Under each motor of a fishing drone sits a dry pod with electronics. Its wires arrive through an arm tube that fills with sea water, and this part shuts the pod against that tube.

Sizes are from the face where the tube's end stops, measured into the pod.
1. A recess 19.2 to 19.4 mm across is 1 mm deep. Behind it a bore narrows from 12 to 11.7 mm and opens through the pod's round inner wall, 4.1 mm in at the bottom, 4.5 mm at the top and 5.2 mm at the sides.
2. The tube is 20 mm outside and 18 mm inside. It is fixed after this part is in.
3. Two 3 mm wires pass 1.4 mm below the axis, 3.3 mm to either side. A 1.6 mm lead passes between them, 0.7 mm below the axis.
4. The wires are threaded through before they are soldered.
5. Tight under 1 m of water, which pushes from the tube's side; 8,000 a year.

Water pushes this seal into the pod, with about 0.0098 N/mm² x 113 mm² = 1.1 N. A flange on the tube's side therefore rests on the recess's floor and can't be driven through.

The flange is 19.4 mm across and 1.1 mm thick in a recess 1 mm deep. The tube's end overlaps its rim by 0.7 mm and presses it by 0.1 mm, so no separate fastener is needed.

The plug behind it is 12.6 mm thick, at least 0.3 mm a side more than its bore. That squeeze also closes the three holes, which are as wide as their wires, round the insulation. The plug ends 4.8 mm in: at top and bottom it stands up to 0.7 mm out into the pod, and at the sides it stops 0.4 mm short of the bore's end. It fills at least 3.1 mm of bore all round.

Silicone stretches over the wires when they are threaded and stands salt water. The mould parts at the flange, and its pins form the holes along the draw.

The model, in build123d:

```python
"""Pod wire seal. Shuts the pod against the flooded tube, whose end traps its flange; X is up, Z points to the hull."""

import math
from build123d import *

CUT = Mode.SUBTRACT
WIRE_S = (-3.3, 0, 3.3)  # minus, signal and plus side by side
POWER_D = 3
SIGNAL_D = 1.6
ESC_T = 1.6
ESC_TOP = 1.7


def revolved(profile):
    return Solid.revolve(Face(Wire.make_polygon([(r, 0, z) for r, z in profile])), 360, Axis.Z)


def turned(profile, at=Location(), mode=Mode.ADD):
    """Revolves a list of (radius, height) about the Z of each place."""
    body = revolved(profile)
    add([place * body for place in (at if isinstance(at, list) else [at])], mode=mode)


def posts(spots, start, end, d, draft=0.0, mode=Mode.ADD):
    """Upright posts or holes, d across at the start; they narrow toward the end by the draft."""
    far = d / 2 - abs(end - start) * math.tan(math.radians(draft))
    turned([(0, start), (d / 2, start), (far, end), (0, end)], [Pos(x, y) for x, y in spots], mode)


POD_PLUG_D, POD_PLUG_L, POD_PLUG_FLANGE = 12.6, 4.8, (19.4, 1)


def wire_height(s):
    """Where an arm's wire lies on its pad under the speed controller."""
    return ESC_TOP - ESC_T - (POWER_D if s else SIGNAL_D) / 2


flange, thick = POD_PLUG_FLANGE
with BuildPart() as seal:
    turned([(0, 0.1), (flange / 2, 0.1), (flange / 2, -thick), (POD_PLUG_D / 2, -thick), (POD_PLUG_D / 2, -POD_PLUG_L), (0, -POD_PLUG_L)])
    for s, d in zip(WIRE_S, (POWER_D, SIGNAL_D, POWER_D)):
        posts([(wire_height(s), s)], 1, -POD_PLUG_L, d, mode=CUT)

result = seal.part
```
